An air cylinder that swings a magnet has to tilt a little as it works. Please design the piece that hangs it by its front end; 20 a year.

The cylinder is to ISO 21287, bore 80. Its front face is 96 mm square, with four M10 threads on a 72 mm square. The 20 mm rod comes out at the centre. It carries a rod eye 21 mm wide and 42 mm across, already fitted when the cylinder is mounted.

Two fixed cheeks stand 98 mm apart, one on either side. A shoulder screw goes through each, on one common axis that crosses the rod's. Its 16 mm shoulder turns in the cheek and ends 1 mm inside it; beyond that comes 18 mm of M12 thread for your piece.

At 6 bar the cylinder pushes with 3.0 kN and pulls with 2.8 kN. It works indoors, in dusty air.

I make this a plain block of S235 plate, 96 mm square like the cylinder's face and 25 mm thick. That leaves 1 mm to each cheek. The outline, with its window, is laser-cut; four 11 mm holes and the edge threads are drilled afterwards.

The window is 30 x 56 mm, so the rod eye of 21 x 42 mm goes through and need not come off its rod.

Two opposite edges each have a blind M12 hole, 30 mm deep to the drill's point, for the shoulder screw's 18 mm of thread. The thickness comes from here: 25 mm leaves 6.5 mm of steel on either side of the thread. Between window and edge there is 33 mm, so the hole ends 3 mm short of the opening.

Each screw carries half the push, 1.5 kN, which is light for M12.

The part in CadQuery (millimetres):

```python
"""Trunnion block. It takes the front face of an ISO 21287 cylinder of bore 80, and swings between the cheeks."""

import cadquery as cq

CYLINDER_SIDE = 96
CYLINDER_SCREWS = (72, 72)
TRUNNION_T = 25
TRUNNION_WINDOW = (30, 56)

CLEAR = {4: 4.5, 5: 5.5, 6: 6.6, 8: 9, 10: 11, 12: 13.5, 16: 17.5, 20: 22, 24: 26}  # clearance holes
BLIND = {5: 12, 6: 17, 8: 22, 10: 26, 12: 30, 20: 45, 24: 60}  # depths of blind tapped holes, to the drill's point

window = cq.Workplane("XY").box(*TRUNNION_WINDOW, TRUNNION_T).edges("|Z").fillet(10)

block = (
    cq.Workplane("XY")
    .box(CYLINDER_SIDE, CYLINDER_SIDE, TRUNNION_T)
    .edges("|Z")
    .fillet(4)
    .cut(window)  # the rod eye passes through
    .faces(">Z")
    .workplane(centerOption="CenterOfBoundBox")
    .rarray(*CYLINDER_SCREWS, 2, 2)
    .hole(CLEAR[10])
)
for side in ("<X", ">X"):
    block = block.faces(side).workplane(centerOption="CenterOfBoundBox").hole(12, BLIND[12])  # M12

result = block
```
